A drum tray lies on a rectangular steel tube, and the tube's rounded corners leave little to join at its edges. Please design the piece that ties tray and tube together on each side.

The datum is the middle of the tray, at its underside. The tube runs along x, is 200 mm wide and 80 mm deep, and has 10 mm corner radii. Its side faces are at y = ±100. The tray's floor is flat for 235 mm each way from the datum.

The drum weighs 250 kg. If it is set down on one edge, 235 mm from the middle, it tries to lift the other side of the tray. Two pieces per robot make 1,000 a year.

The lifting force follows from the tipping drum: 2,500 N × 135 mm / 200 mm ≈ 1.7 kN on the far side. A flat plate against the tube's side, with its top edge under the tray, carries that directly.

I cut it from 5 mm S235, which welds readily to both neighbours. It is 204 mm long. A seam with a 3 mm throat along the top edge sees only 1,700 / (204 × 3) ≈ 3 MPa, so length and thickness are ample.

The plate bridges the tube's rounded upper corner and lies on its flat side. It is 120 mm deep and hangs 40 mm below the tube, which leaves an edge for a seam there. The two lower corners have a 14 mm radius, since people work beside them. There are no holes or bends, so one flat blank serves both sides.

The model, in build123d:

```python
"""Tray tab."""

import math
from collections import namedtuple
from build123d import *

PITCH = {3: 0.5, 4: 0.7, 5: 0.8, 6: 1, 8: 1.25, 10: 1.5, 12: 1.75, 16: 2, 32: 1.5, 50: 3}
TAP_DRILL = {3: 2.5, 4: 3.3, 5: 4.2, 6: 5, 8: 6.8, 10: 8.5, 12: 10.2, 16: 14, 32: 30.5}
LEAD_IN = 0.5
X, Y, Z = Vector(1, 0, 0), Vector(0, 1, 0), Vector(0, 0, 1)
CUT = Mode.SUBTRACT


def at(point, out=Z, x=None):
    """A place at point whose z axis points along out."""
    return Location(Plane(point, x or (Y if abs(out.X) > 0.9 else X), out))


def side(y):
    """Sketch plane for (x, z) at y; it looks toward -y."""
    return Plane.XZ.offset(-y)


def rim(points):
    """Edges of a closed outline through (u, v) or (u, v, corner radius)."""
    corners = []
    for before, here, after in zip(points[-1:] + points[:-1], points, points[1:] + points[:1]):
        p = Vector(*here[:2])
        if len(here) == 2:
            corners.append([p])
            continue
        u, v = (Vector(*before[:2]) - p).normalized(), (Vector(*after[:2]) - p).normalized()
        half, r = math.acos(u.dot(v)) / 2, here[2]
        corners.append([p + u * (r / math.tan(half)), p + (u + v).normalized() * (r / math.sin(half) - r), p + v * (r / math.tan(half))])
    edges = []
    for corner, following in zip(corners, corners[1:] + corners[:1]):
        if len(corner) == 3:
            edges.append(Edge.make_three_point_arc(*corner))
        if (corner[-1] - following[0]).length > 1e-6:
            edges.append(Edge.make_line(corner[-1], following[0]))
    return edges


def outline(points, plane=Plane.XY):
    """A sketch through those points that faces the way of its plane."""
    points = list(points)
    if sum(a[0] * b[1] - a[1] * b[0] for a, b in zip(points, points[1:] + points[:1])) < 0:
        points.reverse()
    return plane * Face(Wire(rim(points)))


def oblong(u0, u1, v0, v1, radius=0):
    return [(u, v, radius) if radius else (u, v) for u, v in ((u0, v0), (u1, v0), (u1, v1), (u0, v1))]


def turned(profile, place=Location()):
    """A profile of (radius, z) revolved about the z axis of place."""
    return place * Solid.revolve(outline(profile, Plane.XZ), 360, Axis.Z)


def rod(d, z0, z1, place=Location(), bore=0):
    return turned(oblong(bore / 2, d / 2, z0, z1), place)


def prism(points, z0, z1, place=Location()):
    return place * Solid.extrude(outline(points, Plane.XY.offset(z0)), Z * (z1 - z0))


def drill_of(cut):
    """Diameter and full depth of the drill that goes before a tap or reamer."""
    if cut.kind == "tap":
        return TAP_DRILL[cut.size], cut.depth + 3 * PITCH[cut.size]
    return cut.size - 0.2, cut.depth + 2


FACE_CORNER, DRILL_POINT = 10, 140


def cutter(cut):
    size, deep = cut.size, cut.depth
    if cut.kind == "face":
        return prism(oblong(-size[0] / 2, size[0] / 2, -size[1] / 2, size[1] / 2, FACE_CORNER), 0, deep) if isinstance(size, tuple) else rod(size, 0, deep)
    if cut.kind == "spigot":
        return rod(size[0], 0, deep, bore=size[1])
    r = size / 2
    if cut.kind == "bore":
        return turned([(0, 0), (r + LEAD_IN, 0), (r, -LEAD_IN), (r, -deep), (0, -deep)])
    if cut.kind in ("sink", "back") or cut.through:
        return rod(size, -deep, 0)
    core, full = drill_of(cut)
    return turned([(0, 0), (r, 0), (r, -deep), (core / 2, -deep), (core / 2, -full), (0, -full - core / 2 / math.tan(math.radians(DRILL_POINT / 2)))])


def machine(*cuts):
    """Takes the features off the part that is being built."""
    for kinds in (("face", "spigot"), ("bore", "sink", "back"), ("drill", "tap", "ream")):
        if tools := [at(p, cut.out) * cutter(cut) for cut in cuts if cut.kind in kinds for p in cut.spots]:
            add(tools, mode=CUT)


Plate = namedtuple("Plate", "points thickness cuts plane", defaults=(Plane.XY,))
SHELF_WIDTH = 200
PAN_THICK = 5
TRAY_TAB = Plate([(-102, 0), (-102, -120, 14), (102, -120, 14), (102, 0)], PAN_THICK, [], side(-SHELF_WIDTH / 2))  # one on each side of the beam
plate = TRAY_TAB

with BuildPart() as part:
    extrude(outline(plate.points, plate.plane), plate.thickness)
    machine(*plate.cuts)

result = part.part
```
